Each of a robot's three wrist-axis drives has a small servo motor that must be held and moved to tension its belt. Take the motor's axis as datum, with the belt pulling along x.

The motor has a 60 mm square flange, a 50 mm pilot 3 mm high, and clearance holes for four M5 screws on a 70 mm circle, at 45° to x. It weighs 1.7 kg and its shaft points through your part to the pulley. The M5 screws come from the motor's side and reach 5 mm past its flange. The machine offers two M6 threads at y = ±43. The belt needs ±2 mm of adjustment along x.

Peak torque is 3.8 N m on a pulley of 28.6 mm pitch radius. One of the three has to pass an opening 112 mm wide in y. Dry, enclosed space. We need 900 a year.

A flat plate does it: 5 mm S235, laser-cut, with the pilot bore and threads finished on a mill. The belt pulls with about 3.8 / 0.0286 = 133 N at peak, so 5 mm is set by the M5 threads and not by strength. It gives them six turns, which is all the screws can reach.

The middle is a 62 mm square, just larger than the motor's flange. A 50 mm bore centres the motor and lets the shaft through.

Two ears, 24 mm wide, reach out to the M6 screws. Each has a slot 6.6 mm wide and 10.6 mm long, lying along the belt, which gives the ±2 mm. About 6.7 mm of steel remains at each end of a slot. Across the ears the plate measures 110 mm, so it passes the 112 mm opening.

CAD program (build123d, mm):

```python
"""Motor plate. Carries a small motor; its slots tension the belt."""

import math
from collections import namedtuple
from build123d import *

LEAD_IN = 0.8
PITCH = {3: 0.5, 4: 0.7, 5: 0.8, 6: 1, 8: 1.25, 10: 1.5, 12: 1.75, 16: 2}
CLEAR = {3: 3.4, 4: 4.5, 5: 5.5, 6: 6.6, 8: 9, 10: 11, 12: 13.5, 16: 18}
DRILL_POINT, REAM_SPARE = 140, 0.5
Servo = namedtuple("Servo", "frame body notch flange length brake cap_d cap_l pilot pilot_h pcd screw shaft shaft_l shoulder key key_h key_l end socket")
SMALL = Servo(60, 60, 20, 7, 118, 38, 56, 32, 50, 3, 70, 5, 14, 30, 5, 5, 2, 18, 5, 3)
MOTOR_PLATE, MOTOR_PLATE_T, EAR_Y, EAR_W, TENSION = 62, 5, 43, 24, 4


def under(z, x=0, y=0):
    return Plane((x, y, z), (1, 0, 0), (0, 0, -1))


def polar(r, angle):
    return r * math.cos(math.radians(angle)), r * math.sin(math.radians(angle))


def ring(pcd, count, start=0):
    return [polar(pcd / 2, start + 360 * k / count) for k in range(count)]


def grid(size, u=0, v=0):
    return [(u + a * size[0] / 2, v + b * size[1] / 2) for a, b in ((-1, -1), (1, -1), (1, 1), (-1, 1))]


def rounded(size, radius, u=0, v=0):
    return [(*corner, radius) for corner in grid(size, u, v)]


def corners(points):
    """Start, middle and end of each corner (u, v, r) of an outline: r rounds it, -r chamfers it."""
    out = []
    for before, point, after in zip(points[-1:] + points[:-1], points, points[1:] + points[:1]):
        p, r = Vector(point[:2]), point[2] if len(point) > 2 else 0
        u, v = (Vector(before[:2]) - p).normalized(), (Vector(after[:2]) - p).normalized()
        half = math.radians(u.get_angle(v)) / 2
        back = r / math.tan(half) if r > 0 else -r
        out.append((p + u * back, p + (u + v).normalized() * (r / math.sin(half) - r) if r > 0 else None, p + v * back))
    return out


def outline(points, plane=Plane.XY):
    """A sketch on the plane through these corners."""
    bends = corners(points)
    with BuildSketch(plane) as sketch:
        with BuildLine():
            for (start, middle, end), following in zip(bends, bends[1:] + bends[:1]):
                if middle:
                    ThreePointArc(start, middle, end)
                elif (end - start).length > 1e-6:
                    Line(start, end)
                if (following[0] - end).length > 1e-6:
                    Line(end, following[0])
        make_face()
    return sketch.sketch


def turned(profile, plane=Plane.XY):
    """Revolves the half section (r, z) about the plane's normal."""
    with BuildPart() as solid:
        revolve(outline(profile, Plane(plane.origin, plane.x_dir, -plane.y_dir)), Axis(plane.origin, plane.z_dir))
    return solid.part


Holes = namedtuple("Holes", "kind plane spots d depth pitch cored", defaults=(0, 0))
MIDDLE = [(0, 0)]


def tapped(plane, spots, d, depth, pitch=0):
    return Holes("tap", plane, spots, d, depth, pitch or PITCH[d])


def tapped_through(plane, spots, d, wall, pitch=0):
    return tapped(plane, spots, d, wall + 2 * (pitch or PITCH[d]), pitch)


def seat(plane, d, depth, cored=0):
    return Holes("bore", plane, MIDDLE, d, depth, cored=cored)


def hole_tools(*patterns):
    """The metal that these hole patterns take out."""
    tools = []
    for h in patterns:
        r, core = h.d / 2, (h.d - h.pitch) / 2
        point = core / math.tan(math.radians(DRILL_POINT / 2))
        pilot = h.depth + 3 * h.pitch
        side = {
            "drill": [(0, 0), (r, 0), (r, -h.depth), (0, -h.depth - point)],
            "ream": [(0, 2), (r, 2), (r, -h.depth), (r - 0.1, -h.depth), (r - 0.1, -h.depth - REAM_SPARE), (0, -h.depth - REAM_SPARE - point)],
            "tap": [(0, 2), (r, 2), (r, -h.depth), (core, -h.depth), (core, -pilot), (0, -pilot - point)],
            "bore": [(0, 0), (r + LEAD_IN, 0), (r, -LEAD_IN), (r, -h.depth), (0, -h.depth)],
            "recess": [(0, 0), (r, 0), (r, -h.depth), (0, -h.depth)],
            "sink": [(0, h.depth), (r, h.depth), (r, 0), (0, 0)],
        }[h.kind]
        tool = turned(side)
        tools += [h.plane.location * Pos(u, v) * tool for u, v in h.spots]
    return tools


def motor_plate_outline():
    half, ear = MOTOR_PLATE / 2, EAR_W / 2
    side = [(half, -half, 4), (half, half, 4), (ear, half, 3), (ear, EAR_Y + ear, ear - 1), (-ear, EAR_Y + ear, ear - 1), (-ear, half, 3)]
    return side + [(-u, -v, r) for u, v, r in side]


EAR_SPOTS = [(0, -EAR_Y), (0, EAR_Y)]
EAR_SLOTS = [rounded((CLEAR[6] + TENSION, CLEAR[6]), CLEAR[6] / 2, *at) for at in EAR_SPOTS]
SMALL_SPOTS = ring(SMALL.pcd, 4, 45)
MOTOR_PLATE_HOLES = [seat(under(0), SMALL.pilot, MOTOR_PLATE_T + 0.5, cored=SMALL.pilot - 2), tapped_through(under(0), SMALL_SPOTS, 5, MOTOR_PLATE_T)]

with BuildPart() as plate:
    extrude(outline(motor_plate_outline()), amount=MOTOR_PLATE_T)
    for ear_slot in EAR_SLOTS:
        extrude(outline(ear_slot), amount=MOTOR_PLATE_T, mode=Mode.SUBTRACT)
    add(hole_tools(*MOTOR_PLATE_HOLES), mode=Mode.SUBTRACT)

result = plate.part
```
